Background: a hospital cart's open rack has a lower frame round its shelf. This member closes the frame at front and rear.

- It joins two side members, 30 mm high, whose inner faces are 390 mm apart, flush with them above and below
- The side members are tubes, open at their ends until the welding is done; each has a 4 mm vent hole in its inner face, at the middle of this member's end
- A 1.5 mm stainless shelf with a folded edge lies against its inner side
- The shelf bears 34 kg; assume that the two end members carry it all
- Packs slide over its top edge, so nothing may snag cloth
- Wiped daily with disinfectant
- Its joints with the side members must not trap dirt, and the rack should be light
- 80 a year

Daily disinfectant and sliding cloth call for bare, polished stainless steel, since paint would chip at the edge. Square 304 tube, 30 × 30 mm, matches the side members' height and is welded to them, which leaves no gaps for dirt. I only saw it square to 390 mm and polish it.

The wall is 1.2 mm. With half of 34 kg at mid-span the moment is 167 N × 390 mm / 4 = 16 N m. The section modulus is about 1,230 mm³, so the stress is 13 MPa. Strength would allow a thinner wall, but that is easier to burn through in welding and to dent in use. Solid bar would weigh more than six times as much.

The tube's 2 mm outer corners let the packs slide. The ends stay plain: they butt against the side members, which close them, so no caps are needed. Hot air must still get out while the last joint is welded, or it blows through the molten metal. It leaves by the side members' 4 mm holes, which must be clear before welding, so this tube needs no hole of its own.

CAD program (build123d, mm):

```python
"""Low end rail."""

from build123d import *

SIDES = (1, -1)  # right, left
RACK_W = 450
RAIL = 30
TUBE_WALL = 1.2
TUBE_R = 2
INNER_W = RACK_W - 2 * RAIL
w = RAIL
h = RAIL
length = INNER_W
mitred = False

with BuildPart() as piece:
    with BuildSketch(Plane.YZ):
        RectangleRounded(w, h, TUBE_R)
        RectangleRounded(w - 2 * TUBE_WALL, h - 2 * TUBE_WALL, TUBE_R - TUBE_WALL, mode=Mode.SUBTRACT)
    extrude(amount=length / 2, both=True)
    if mitred:
        for s in SIDES:
            split(bisect_by=Plane((s * (length - w) / 2, 0, 0), z_dir=(-s, -1, 0)))

result = piece.part
```
